This spindle turns a small motor's rotation into the closing force of a robot gripper. Heights are from the joint between motor housing and gripper head.

- Drive: a hexagon socket, 6.1 mm across flats, from −11 to −4.3 mm. It gives 1.3 N m, 2 N m at peak, at 420 rpm, and passes no thrust.
- Thrust: two needle bearings, 8 x 21 x 4 mm, at 0 to 4 and 7 to 11 mm.
- A bronze nut block, 18 mm high, slides without turning. Its lower face moves from 30 mm (open) to 18 mm (closed), and its thread will match yours.
- A bush with a 5 mm bore, 51 to 55 mm high, steadies the far end.
- It must pull the block with 1,520 N, close within 2 s, and hold when power fails.
- 25 a year.

Holding without power asks for a self-locking thread. M8 x 1.25 climbs at 3.2°, well under the friction angle of nearly 10° at a friction of 0.15. Pulling 1,520 N then takes 1,520 × 3.6 × tan 13° = 1.26 N m, just within the motor's 1.3. A 3 mm lead would need 1.7. Closing takes 12.2/1.25 = 9.7 turns, or 1.4 s.

A 20 mm collar, 3 mm thick, fills the space between the thrust bearings and takes the pull both ways. The plain 8 mm shank runs in their bores.

The lower end is milled to a 6 mm hexagon, 8 mm long, and slides freely in the drive. The upper end is a 5 mm journal, 9.5 mm long, thin enough for the open nut to pass over.

At peak torque the thread's core sees about 70 MPa of tension. 42CrMo4 takes that easily and wears well against bronze. All but the hexagon is turned.

CAD program (OpenSCAD, mm):

```openscad
/* Gripper screw. Its collar lies between two thrust bearings, and its tip runs in a bush.
   The joint between motor housing and gripper head is at z = 45. */

$fn = 96;
eps = 0.01;

LEAD = 0.5;
GRIP_TOP = 45;
GRIP_SCREW = 8;
GRIP_SCREW_ENDS = [35, 90];
GRIP_HEXAGON = 6;
GRIP_COLLAR = [20, 3];
THRUST = [21, 4, 1];  // the thrust bearings: outside, height, washer
GRIP_TIP = [5, 9.5];

COLLAR_Z = GRIP_TOP + THRUST[1];
GRIP_HEXAGON_L = GRIP_TOP - 2 - GRIP_SCREW_ENDS[0];

low = GRIP_SCREW_ENDS[0];
high = GRIP_SCREW_ENDS[1];
collar = GRIP_COLLAR[0] / 2;
t = GRIP_COLLAR[1];
tip = GRIP_TIP[0] / 2;
length = GRIP_TIP[1];
r = GRIP_SCREW / 2;

low_chamfer = 1;
collar_chamfer = 0.3;
high_chamfer = 0.8;

module half_section() {
    polygon([
        [0, low],
        [r - low_chamfer, low],
        [r, low + low_chamfer],
        [r, COLLAR_Z],
        [collar - collar_chamfer, COLLAR_Z],
        [collar, COLLAR_Z + collar_chamfer],
        [collar, COLLAR_Z + t - collar_chamfer],
        [collar - collar_chamfer, COLLAR_Z + t],
        [r, COLLAR_Z + t],
        [r, high - high_chamfer],
        [r - high_chamfer, high],
        [tip, high],
        [tip, high + length - LEAD],
        [tip - LEAD, high + length],
        [0, high + length]
    ]);
}

module flats() {
    translate([0, 0, low - eps])
        linear_extrude(GRIP_HEXAGON_L + eps)
            difference() {
                circle(GRIP_SCREW);
                circle(GRIP_HEXAGON / 2 / cos(30), $fn = 6);
            }
}

difference() {
    rotate_extrude() half_section();
    flats();
}
```
